The moving link of a robot bolts to this disc, which passes torque to a steel carrier behind it. z = 0 is the fixed front plate's outer face; outward is negative.

- Carrier: face at z −3; pilot 19.96 mm, 2 mm high. On a 54.5 mm circle it has M4 threads at 15, 45, 75, 105° and M3 threads at 30, 60, 90° in each third.
- Three 6 mm pins stand 2.8 mm out of it, at radius 21 mm, 0, 120 and 240°.
- Bearing inner ring: 70 mm bore, face at z −3, to be clamped up to 74 mm diameter. Until the disc is screwed down, it stands 0.025 mm proud of the carrier's face.
- Fixed clamp ring: 80.5 to 97.2 mm diameter, z −7 to −3, on a boss of equal outside.
- Link: flat, with a 14 mm spigot 1 mm high; its M4 bolts stand out 12 mm.
- Bolt heads on the plate leave 126 mm diameter free.
- 45 N m torque, 100 N m across the axis; dust.
- 500 a year.

The link's M4 bolts pass through the disc into the carrier, so the disc is squeezed between two faces and carries torque by friction. That allows 6061, turned on both sides. It is 6.3 mm thick over the carrier, which leaves the 12 mm bolts 5.7 mm of steel thread.

Nine countersunk M3 screws hold the disc when no link is fitted. A 74 mm land clamps the bearing's inner ring. Outside it the back is hollowed to z −7.5, 0.5 mm clear of the clamp ring.

A skirt, 98 mm inside and 100 mm outside, hangs over the ring with 0.4 mm to spare and ends 0.8 mm from the plate. The path for dust so becomes a labyrinth without drag.

The 20 mm pilot bore centres the disc, and three 6.1 mm sockets over the pins set its angle. The link's spigot enters a recess 1.5 mm deep.

CAD program (CadQuery, mm):

```python
"""Output disc."""

import math
import cadquery as cq

LEAD_IN = 0.3
BOLT_HOLE = 4.2
CLEARANCE = {2.5: 2.7, 3: 3.2}  # ISO 273 fine
CSK = 2.24
DISC_D, DISC_Z, DISC_GAP = 100, -9.3, 0.8
RECESS_D, RECESS_DEPTH = 14, 1.5
OUTPUT_CIRCLE, TRACK_W, TRACK_DEPTH = 54.5, 7, 0.2
OUTPUT_HOLE_ANGLES = [a + 120 * k for k in range(3) for a in (15, 45, 75, 105)]
OUTPUT_SCREW_ANGLES = [a + 120 * k for k in range(3) for a in (30, 60, 90)]
SKIRT_D, HOLLOW_Z = 98, -7.5
PILOT_D = 20
PILOT_DEPTH = 2.4
PIN_SOCKET = 6.1
PIN_SOCKET_DEPTH = 3.3
XR_Z = -3
XR_SHOULDER = 74
MODULE = 0.7
SUN_TEETH = 20
PLANET_TEETH = 40
PLANET_R, PLANET_ANGLES = MODULE * (SUN_TEETH + PLANET_TEETH) / 2, (0, 120, 240)


def polar(r, angle):
    return r * math.cos(math.radians(angle)), r * math.sin(math.radians(angle))


def circle_of(d, angles):
    return [polar(d / 2, a) for a in angles]


def chamfered(points):
    """Corners (r, z) of a profile; a third number is that corner's chamfer."""
    out = []
    for before, (r, z, *cut), after in zip(points[-1:] + points[:-1], points, points[1:] + points[:1]):
        for to in (before, after) if cut else ():
            share = cut[0] / math.hypot(to[0] - r, to[1] - z)
            out.append((r + (to[0] - r) * share, z + (to[1] - z) * share))
        out += [] if cut else [(r, z)]
    return out


track = DISC_Z + TRACK_DEPTH
profile = [
    (0, DISC_Z + RECESS_DEPTH),
    (RECESS_D / 2, DISC_Z + RECESS_DEPTH),
    (RECESS_D / 2, DISC_Z, LEAD_IN),
    (DISC_D / 2, DISC_Z, LEAD_IN),
    (DISC_D / 2, -DISC_GAP, 0.2),
    (SKIRT_D / 2, -DISC_GAP),
    (SKIRT_D / 2, HOLLOW_Z),
    (XR_SHOULDER / 2, HOLLOW_Z),
    (XR_SHOULDER / 2, XR_Z),
    (PILOT_D / 2, XR_Z, LEAD_IN),
    (PILOT_D / 2, XR_Z - PILOT_DEPTH),
    (0, XR_Z - PILOT_DEPTH),
]
disc = cq.Workplane("XZ").polyline(chamfered(profile)).close().revolve(360, (0, 0, 0), (0, 1, 0))

# spot-faced track under the bolts
disc = disc.cut(
    cq.Workplane("XY", origin=(0, 0, DISC_Z))
    .circle((OUTPUT_CIRCLE + TRACK_W) / 2)
    .circle((OUTPUT_CIRCLE - TRACK_W) / 2)
    .extrude(TRACK_DEPTH)
)

# the planet pins clock the disc
disc = disc.cut(
    cq.Workplane("XY", origin=(0, 0, XR_Z))
    .pushPoints(circle_of(2 * PLANET_R, PLANET_ANGLES))
    .circle(PIN_SOCKET / 2)
    .extrude(-PIN_SOCKET_DEPTH)
)

# drilled from below; both hole patterns are symmetric about the X axis
underside = cq.Workplane(cq.Plane(origin=(0, 0, track), xDir=(1, 0, 0), normal=(0, 0, -1)))
disc = (
    disc.copyWorkplane(underside)
    .pushPoints(circle_of(OUTPUT_CIRCLE, OUTPUT_HOLE_ANGLES))
    .cskHole(BOLT_HOLE, BOLT_HOLE + 2 * LEAD_IN, 90)
)
disc = (
    disc.copyWorkplane(underside)
    .pushPoints(circle_of(OUTPUT_CIRCLE, OUTPUT_SCREW_ANGLES))
    .cskHole(CLEARANCE[3], CSK * 3, 90)
)

result = disc
```
